Datum for this upper shell of a toy's remote: middle, seam z = 0, far edge +y; mm.

- Back shell: outline 227 x 110, with a rebate for a lip inside its rim, 0.7 from the outside and 1.2 deep; six sockets, 5.6 across, floors at z 4, at (±95, -32), (±52, -44), (±58, 42), screws from below.
- Eight keys, 11.6 across, tops z 18.8, flange tops z 12, at (±91.7, 33), (±44.7, 17.5), (±37.5, -6.5), (±52.7, -27.5).
- Power key, 15 across, top z 7.3, flange top z 4.2, at (0, 4.5). Its flange has a notch 1.6 wide on the +y side, to keep the key's symbol upright.
- Sticks pivot at (±79.3, -2), z 5.5: domes of radius 19.5, necks 14.4 across. Stop them at 25°.
- Phone holder, 42.4 wide, z -4.4 to 3.2 about pins 4.4 across at y 41, z 11, reaching x ±33. It opens to 41° above the face, and folds flat without pressing a key. Its ledge dips inside at y 25 to 41, its jaw at -39 to -43, with a foam pad 2 thick that reaches -37.2.
- Four lamps at y -14.5, 7 apart.
- 100,000 a year.

The holder decides the face: a channel 43.2 mm wide runs down the middle with its floor at z 7.5. The power key's top is 0.2 mm lower, so the folded holder can't press it. A window in the floor lets the ledge dip in. The notch for the jaw ends at y -36.8, 0.4 mm clear of the folded jaw's pad; an edge at y -38.6 would clear the jaw itself, but stand 1.4 mm into the pad. The back shell's trough takes the same pad lower down, so that shell's designer is asked to move the trough's edge by the same 1.8 mm, to y -36.7.

The hinge pins lie in seats 4.6 mm wide that open downward. The holder is thus fitted from inside without being sprung, and the back shell closes the seats. Behind the window the floor rises to z 12.5, and the open holder leans on that edge at 41°.

Round each stick a mound rises to z 20.8, with a round hole 30.4 mm across. At 25° in any direction the neck meets its edge, so the shell takes the thumb's force and not the stick's electronics. A rounded square hole of the same width would fail to on the diagonal: its corners would reach 17.1 mm from its middle, and the neck would meet them only at 30°, so the electronics would take the force first. Sleeves guide the keys and end 0.5 mm above their flanges, so none is held down.

The part is ABS, moulded with 1.5 mm walls, but about 2.2 mm in the mounds, which take about twice as long to cool; every opening lies along the pull.

The part in CadQuery (millimetres):

```python
"""Remote front."""

import math
import cadquery as cq


def both_sides(half):
    """A symmetric outline from its right half."""
    return [*half, *((-x, *rest) for x, *rest in reversed(half) if x)]


def oblong(x0, x1, y0, y1, radius=0):
    return [(x0, y0, radius), (x1, y0, radius), (x1, y1, radius), (x0, y1, radius)]


def pairs(*spots):
    """Each spot on the right and on the left."""
    return [(side * x, y) for x, y in spots for side in (1, -1)]


LIP_PLAY, LIP_SHARE = 0.06, 0.7         # between the lip of one half shell and the rebate of the other; the lip's height in walls
DRAFT = 0.6
SLOPE = math.tan(math.radians(DRAFT))
KEY_FLOAT = 0.5                         # play over a key's flange, so that no shell holds a switch down
LARGE = 2.6
PILOT = 0.8
REMOTE_WALL = 1.5
FACE_Z, CHANNEL_Z, CHANNEL_HALF = 16, 7.5, 21.6
REMOTE = both_sides([(29, -45.6), (44.5, -54.6, 2), (78, -52.2, 150), (108.6, -44.8, 7), (116, 4, 270), (110.6, 49.6, 7), (72, 55.8, 3), (64, 52.4, 3), (0, 55.8, 400)])
FRONT_SIDES = [(0, 0), (0.5, 11.5), (1.5, 14.5), (3.8, FACE_Z)]
NOTCH_Y = -36.8                         # clears the foam pad of the folded jaw
STEP_Y = -33
STEP_Z = 4
STICKS = pairs((79.3, -2))
BEZEL_D, BEZEL_TOP, BEZEL_W, BEZEL_HOLE = 48, 20.8, 34, 30.4
KEYS = pairs((91.7, 33), (44.7, 17.5), (37.5, -6.5), (52.7, -27.5))
KEY_D = 11.6
KEY_STOP = 12
POWER_KEY_AT = (0, 4.5)
POWER_KEY_D = 15
POWER_KEY_STOP = 4.2
LAMPS = [(7 * k - 10.5, -14.5) for k in range(4)]
REMOTE_SCREWS = pairs((95, -32), (52, -44), (58, 42))
REMOTE_JOINT_Z = 4
HINGE_Y, HINGE_Z, HOLDER_ANGLE, HINGE_PIN_D = 41, 11, 41, 4.4
HOLDER_BACK = -4.4
WELL_Y0, WELL_Y1 = 16, 49.5


def shifted(a, b, c, by):
    """Corner b of the run a, b, c, with both its sides moved to the left."""
    u = cq.Vector(b[0] - a[0], b[1] - a[1], 0).normalized()
    v = cq.Vector(c[0] - b[0], c[1] - b[1], 0).normalized()
    return cq.Vector(b[0], b[1], 0) + cq.Vector(-u.y - v.y, u.x + v.x, 0) * (by / (1 + u.dot(v))), u, v


def outline(corners, z=0.0, inset=0.0):
    """The wire of an outline at height z, drawn in by inset."""
    runs = []
    for a, b, c in zip(corners[-1:] + corners[:-1], corners, corners[1:] + corners[:1]):
        corner, u, v = shifted(a, b, c, inset)
        corner = corner + cq.Vector(0, 0, z)
        if len(b) < 3 or not b[2]:
            runs.append([corner])
            continue
        turn = math.atan2(u.cross(v).z, u.dot(v))
        radius, half = max(b[2] - inset * math.copysign(1, turn), 0.3), abs(turn) / 2
        reach = radius * math.tan(half)
        middle = corner + (v - u).normalized() * (radius * (1 / math.cos(half) - 1))
        runs.append([corner - u * reach, middle, corner + v * reach])
    edges = []
    for run, following in zip(runs, runs[1:] + runs[:1]):
        if len(run) == 3:
            edges.append(cq.Edge.makeThreePointArc(*run))
        if (run[-1] - following[0]).Length > 1e-6:
            edges.append(cq.Edge.makeLine(run[-1], following[0]))
    return cq.Wire.assembleEdges(edges)


def inner(profile, wall):
    """A profile moved inward by wall; it then starts a little before the rim, so that it opens the shell there."""
    if not wall:
        return profile
    way = math.copysign(1, profile[-1][1] - profile[0][1])
    run = [(i, way * z) for i, z in profile]
    run.append((run[-1][0] + 10, run[-1][1]))
    lean, past = (run[1][0] - run[0][0]) / (run[1][1] - run[0][1]), abs(wall)
    moved = [shifted(a, b, c, -wall)[0] for a, b, c in zip(run, run[1:], run[2:])]
    return [(run[0][0] + wall * math.hypot(1, lean) - past * lean, way * (run[0][1] - past)), *((p.x, way * p.y) for p in moved)]


def tub(corners, profile, wall=0.0):
    """An outline lofted along a profile; with wall, the room inside it (less than 0: its skin outside)."""
    return cq.Solid.makeLoft([outline(corners, z, inset) for inset, z in inner(profile, wall)], True)


def rib(corners, root, tip):
    """A drafted block that has its outline at the tip and grows toward the root."""
    return tub(corners, [(-SLOPE * abs(tip - root), root), (0, tip)])


def seam_lip(corners, wall, way):
    """All inside the middle of a wall, from the seam on: left by the room, it is the lip of the half shell."""
    inset = (wall + LIP_PLAY) / 2
    return tub(corners, [(inset, -0.2 * way), (inset + 0.03, way * LIP_SHARE * wall)])


def placed(solid, spots):
    """A copy of the solid at each spot."""
    return cq.Workplane("XY").pushPoints(spots).eachpoint(lambda loc: solid.moved(loc))


def turned(profile, spots):
    """A profile of (radius, z) revolved about the upright at each spot."""
    section = [(0, profile[0][1]), *profile, (0, profile[-1][1])]
    solid = cq.Workplane("XZ").polyline(section).close().revolve(360, (0, 0, 0), (0, 1, 0)).val()
    return placed(solid, spots)


def boss(spots, d, root, tip):
    """Drafted posts, d across at their tips."""
    return turned([(d / 2 + SLOPE * abs(tip - root), root), (d / 2, tip)], spots)


def pilot(spots, screw, mouth, floor):
    """The pilot holes of tapping screws, with their lead-in."""
    way, r = math.copysign(1, floor - mouth), screw * PILOT / 2 + 0.03
    return turned([(r + 0.25, mouth - 0.1 * way), (r, mouth + 0.3 * way), (r - SLOPE * abs(floor - mouth), floor)], spots)


def key_rib(at, d, root, stop):
    """It enters the notch in a power key's flange, and keeps the symbol upright."""
    return placed(rib(oblong(-0.55, 0.55, d / 2 + 0.45, d / 2 + 1.7), root, stop - 1), [at])


STOP_Z = HINGE_Z + (WELL_Y1 - HINGE_Y) * math.tan(math.radians(HOLDER_ANGLE)) + HOLDER_BACK / math.cos(math.radians(HOLDER_ANGLE)) - 0.03


def channel(y0, y1, floor, wall, top=FACE_Z + 6):
    """A cut of the channel's width from top to floor."""
    return tub(oblong(-CHANNEL_HALF, CHANNEL_HALF, y0, y1), [(-SLOPE * abs(top - floor), top), (0, floor)], -wall)


def bezel(wall=0.0):
    """The round mound about a stick, which ends in a rounded square."""
    def ring(w, r, z):
        return outline(oblong(-w / 2, w / 2, -w / 2, w / 2, r), z, wall * 1.3)

    sections = [
        ring(BEZEL_D + 3.4, BEZEL_D / 2 + 1.6, FACE_Z - 1.2 - wall),
        ring(BEZEL_W + 6, 16.5, BEZEL_TOP - 1.7 - wall * 0.8),
        ring(BEZEL_W, 12, BEZEL_TOP - wall),
    ]
    return cq.Solid.makeLoft(sections, True)


def remote_front_body(wall=0.0):
    body = cq.Workplane(obj=tub(REMOTE, FRONT_SIDES, wall)).union(placed(bezel(wall), STICKS))
    for y0, y1, floor in ((-70, WELL_Y1, CHANNEL_Z), (WELL_Y0, 70, STOP_Z), (-70, STEP_Y, STEP_Z), (-70, NOTCH_Y, -4)):
        body = body.cut(channel(y0, y1, floor, wall))
    return body


def hinge_notches():
    """Seats of the holder's hinge pins, open toward the back shell."""
    r = HINGE_PIN_D / 2 + 0.1
    length = 2 * CHANNEL_HALF + 6
    seat = cq.Workplane("YZ", origin=(-CHANNEL_HALF - 3, 0, 0))
    mouth = [(HINGE_Y - r - 0.7, 3), (HINGE_Y + r + 0.7, 3), (HINGE_Y + r, HINGE_Z), (HINGE_Y - r, HINGE_Z)]
    return (
        seat.pushPoints([(HINGE_Y, HINGE_Z)]).circle(r).extrude(length)
        .union(seat.polyline(mouth).close().extrude(length))
        .cut(cq.Workplane("XY").box(2 * CHANNEL_HALF - 2, 200, 60))
    )


def key_holes(spots, d, top, stop):
    return turned([(d / 2 + 1.4, top + 0.2), (d / 2 + 0.33, top - 0.6), (d / 2 + 0.28, stop - 0.3)], spots)


lip = cq.Workplane(obj=seam_lip(REMOTE, REMOTE_WALL, -1)).cut(
    cq.Workplane("XY", origin=(0, -70, -3)).box(2 * CHANNEL_HALF + 6, STEP_Y + 5 + 70, 4, centered=(True, False, False))
)
shell = (
    remote_front_body()
    .union(lip)
    .cut(remote_front_body(REMOTE_WALL))
    .union(rib(oblong(-0.5, 0.5, NOTCH_Y + 1.2, STEP_Y + 0.5), STEP_Z - 0.3, CHANNEL_Z - 0.5))      # rib on the channel's step
)

# Key sleeves and screw bosses
ceiling = FACE_Z - REMOTE_WALL / 2
shell = (
    shell
    .union(boss(KEYS, KEY_D + 2.8, ceiling, KEY_STOP + KEY_FLOAT))
    .union(boss([POWER_KEY_AT], POWER_KEY_D + 2.8, CHANNEL_Z - 0.8, POWER_KEY_STOP + KEY_FLOAT))
    .union(key_rib(POWER_KEY_AT, POWER_KEY_D, CHANNEL_Z - 0.8, POWER_KEY_STOP))
    .union(boss(REMOTE_SCREWS, 5.4, ceiling, REMOTE_JOINT_Z))
    .cut(pilot(REMOTE_SCREWS, LARGE, REMOTE_JOINT_Z, FACE_Z - REMOTE_WALL))
)

r = BEZEL_HOLE / 2
sticks = turned([(r, FACE_Z), (r, BEZEL_TOP + 1)], STICKS)      # round, so that they stop the necks at the same tilt all round
lamps = (
    cq.Workplane("XY", origin=(0, 0, 4))
    .sketch().push(LAMPS).rect(2.4, 3.4).reset().vertices().fillet(1.1).finalize()
    .extrude(CHANNEL_Z + 1 - 4)
)
window = cq.Workplane("XY", origin=(0, WELL_Y0, 4)).box(
    2 * (CHANNEL_HALF - 0.2), WELL_Y1 - 0.2 - WELL_Y0, CHANNEL_Z + 1 - 4, centered=(True, False, False)
)
shell = (
    shell
    .cut(key_holes(KEYS, KEY_D, FACE_Z, KEY_STOP))
    .cut(key_holes([POWER_KEY_AT], POWER_KEY_D, CHANNEL_Z, POWER_KEY_STOP))
    .cut(sticks)
    .cut(lamps)
    .cut(window)
    .cut(hinge_notches())
)

result = shell
```
